One crank raises a 950 kg pallet, and this piece joins the crank to the lifting arm. It is the only path for the force: about 11 kN, always pulling, 500,000 times.

The crank has a 30 mm throw and makes half a turn at 10 rpm. The arm's pin moves 60 mm in step with it. The two pin centres are 110 mm apart. Both pins are hardened, 25 mm in diameter and held at one end only. They point toward each other from two parallel faces 22 mm apart, the crank's disc and the arm. The piece sweeps across the disc, whose screw heads are sunk.

It works indoors, in some dust, with no greasing. We build 1,000 vehicles a year with one in each.

The pins are held at one end, so the rod should fill the gap and spread its load close to their roots. It is 20 mm thick, which leaves 1 mm to each face.

Dry running calls for lined bushes, 25 x 28 x 20 mm. They bear 11,000 / (25 x 20) = 22 MPa, a modest pressure for slow rocking.

The eyes are 44 mm across. Their weakest section is (44 - 28) x 20 = 320 mm², or 34 MPa. The 22 mm shank has 440 mm², or 25 MPa. Roots of 10 mm radius join shank and eyes. At these stresses a forging would bring nothing, so the rod is laser-cut from S355 plate.

Both eyes are bored in one set-up. That keeps them parallel, and a wide bush on an overhung pin would otherwise bear on its edge. The rod is then tumbled and blackened.

CAD program (build123d, mm):

```python
"""Connecting rod."""

from build123d import *

LEAD_IN = 0.5
CON_ROD_L = 110
CON_ROD_T = 20
CRANK_PIN_D = 25
EYE_D = {20: 38, 25: 44}
BUSH_OUTSIDE = {20: 23, 25: 28}


def rounds(points, d, z0, z1, mode=Mode.ADD):
    with Locations(*[(x, y, (z0 + z1) / 2) for x, y in points]):
        Cylinder(d / 2, abs(z1 - z0), mode=mode)


def holes(points, d, z0, z1):
    rounds(points, d, z0, z1, Mode.SUBTRACT)


def sunk_holes(points, d, z0, z1, mouth=None):
    """Holes with a 90 degree countersink at z1: a lead-in, unless the mouth's diameter is given."""
    depth = (mouth - d) / 2 if mouth else LEAD_IN
    holes(points, d, z0, z1)
    with Locations(*[(x, y, z1 - depth / 2) for x, y in points]):
        Cone(d / 2, d / 2 + depth, depth, mode=Mode.SUBTRACT)


def circles(points, d, mode=Mode.SUBTRACT):
    with Locations(*points):
        Circle(d / 2, mode=mode)


length = CON_ROD_L
shank = 22
pin = CRANK_PIN_D
t = CON_ROD_T

ends = [(0, 0), (length, 0)]
with BuildPart() as piece:
    with BuildSketch() as plan:
        circles(ends, EYE_D[pin], Mode.ADD)
        with Locations((length / 2, 0)):
            Rectangle(length, shank)
        fillet([v for v in plan.vertices() if abs(abs(v.Y) - shank / 2) < 0.01], 10)
    extrude(amount=t)
    sunk_holes(ends, BUSH_OUTSIDE[pin], 0, t)

result = piece.part
```
